In a robot's wrist joint, this part carries the output's angle back through the hollow motor shaft to a magnetic encoder. The joint's cable runs inside it. Distances are from the ledge in the output flange on which it stands.

- Output flange: bore Ø12, from 0 to 4.5 mm. The part must stay fixed in it for good.
- Motor shaft: bore Ø13.5, from 10.5 to 80 mm, turning at up to 3,000 rpm. No contact.
- Encoder's magnet ring: bore Ø12, from 80.5 to 84.5 mm, held by an M2 set screw. It needs a stop at 80.5.
- Ball bearing 12 x 21 x 5, from 88.1 to 93.1 mm. It is pushed on last and must slide.
- Inside: a Ø4 cable, whose plugs pass one by one, and a rubber clamping bush for a Ø10 bore.
- Load: only the cable's twist.
- 1,500 a year.

The room is a ring between the cable's bush and the spinning shaft. A 10 mm bore suits the bush, and a 12.5 mm outside leaves 0.5 mm all round to the shaft, with a wall of 1.25 mm.

It is turned from 6061, which is not magnetic and so leaves the encoder's field alone. All seats share one axis.

- Flange end: Ø12.04 over 5 mm, a press fit with 0.04 mm of interference. The step to Ø12.5 comes 0.5 mm past the flange's face, so the tube seats on the ledge and not on the step.
- Far end: Ø11.99 from 80.5 to 93.1 mm. Magnet ring and bearing slide on, and the step at 80.5 is the ring's stop.

Small chamfers at both ends lead the press fit and the bearing on.

The part in OpenSCAD (millimetres):

```openscad
// Wrist encoder tube. z runs from the flange toward the bearing; the ledge on which the tube stands is at z = -8.

$fn = 96;

PRESS = 0.02;
coupling_depth = 10;
gear_z = -3.5;
tube = [12.5, 1.25];  // diameter, wall
tube_seat = 12;
star_z = 65;
star_t = 3;
BOARD_T = 1.6;
CARRIER_T = 6;
RING_T = 4;
TUBE_LEDGE = 1;
chamfer = 0.3;

flange_z = 1 - coupling_depth;
shaft_top = star_z + star_t + RING_T;
head_z = shaft_top + RING_T + 1.5;
carrier_z = head_z + BOARD_T + CARRIER_T;
tube_bore = tube[0] - 2 * tube[1];

// Where the tube's two turned seats end: clear of the flange, and under the output's encoder ring.
low = gear_z + 0.5;
high = head_z - 1 - RING_T;

d = tube[0];
start = flange_z + TUBE_LEDGE;
tight = tube_seat + 2 * PRESS;
sliding = tube_seat - PRESS / 2;

rotate_extrude()
    polygon([
        [tube_bore / 2, start + chamfer],
        [tube_bore / 2 + chamfer, start],
        [tight / 2 - chamfer, start],
        [tight / 2, start + chamfer],
        [tight / 2, low],
        [d / 2, low],
        [d / 2, high],
        [sliding / 2, high],
        [sliding / 2, carrier_z - chamfer],
        [sliding / 2 - chamfer, carrier_z],
        [tube_bore / 2 + chamfer, carrier_z],
        [tube_bore / 2, carrier_z - chamfer]
    ]);
```
